In a boat's magnetic propeller coupling, a neodymium ring of 36 mm outside diameter and 26 mm length turns in sea water at up to 1,500 rpm and must stay dry for six months. Measured from the ring's front face, its hub carries on behind the ring at 36 mm diameter, with an O-ring of 1.5 mm cord at 29 mm, on a groove floor of 33.6 mm, and a 38 mm shoulder at 32 mm. Everything turns inside a fixed plastic cup of 39.4 mm bore, whose floor lies 5 mm ahead of the ring. With 0.3 mm of end play and 3 mm of wear in the thrust bearing, the assembly can creep up to 3.3 mm towards that floor. The cover is glued on, and an M4 vent through the hub's front end lets out its air, until the glue has cured and a screw with an O-ring shuts it. Make the cover that encloses the ring, 100 a year.

Only 1.7 mm lies between the ring and the cup, and the cover must share it with running clearance. A metal cup can be thin enough: 38 mm outside and 36.1 mm inside gives a 0.95 mm wall and leaves 0.7 mm to the fixed cup.

Stainless 316 resists open sea water and is practically non-magnetic, so it doesn't short the field. It conducts, but it turns with the magnets, so steady running raises no eddy currents in it. In still, tight crevices 316 can pit, and the joint at the shoulder is one. The glue must fill that joint out to the rim, and the joint must be checked for pitting after each six months at sea.

The bore is 32 mm deep and ends on the hub's shoulder. Over the groove it leaves 1.25 mm for the 1.5 mm cord, a squeeze of 17%, and a 0.4 mm chamfer leads the O-ring in. The hub's vent lets out the air that the O-ring would trap, which would push the cover back off its shoulder. The closed end is 1.5 mm thick, so 3.5 mm remains ahead of it, 0.2 mm more than the assembly can creep. Turned from solid, it has no weld to leak.

The model, in OpenSCAD:

```openscad
// Magnet can. The ring's front face lies at z = 118, and z rises towards the hub's shoulder.

$fn = 96;

MAGNET_AT = 118;
INNER_MAGNET = [36, 28];
CAN_END = 150;

CAN_D = 38;
CAN_BORE = INNER_MAGNET[0] + 0.1;
FLOOR = 1.5;
OUTER_CHAMFER = 0.5;
RIM_CHAMFER = 0.4;

module magnet_can() {
    rotate_extrude()
        polygon([
            [0, MAGNET_AT - FLOOR],
            [CAN_D / 2 - OUTER_CHAMFER, MAGNET_AT - FLOOR],
            [CAN_D / 2, MAGNET_AT - FLOOR + OUTER_CHAMFER],
            [CAN_D / 2, CAN_END],
            [CAN_BORE / 2 + RIM_CHAMFER, CAN_END],
            [CAN_BORE / 2, CAN_END - RIM_CHAMFER],
            [CAN_BORE / 2, MAGNET_AT],
            [0, MAGNET_AT]
        ]);
}

magnet_can();
```
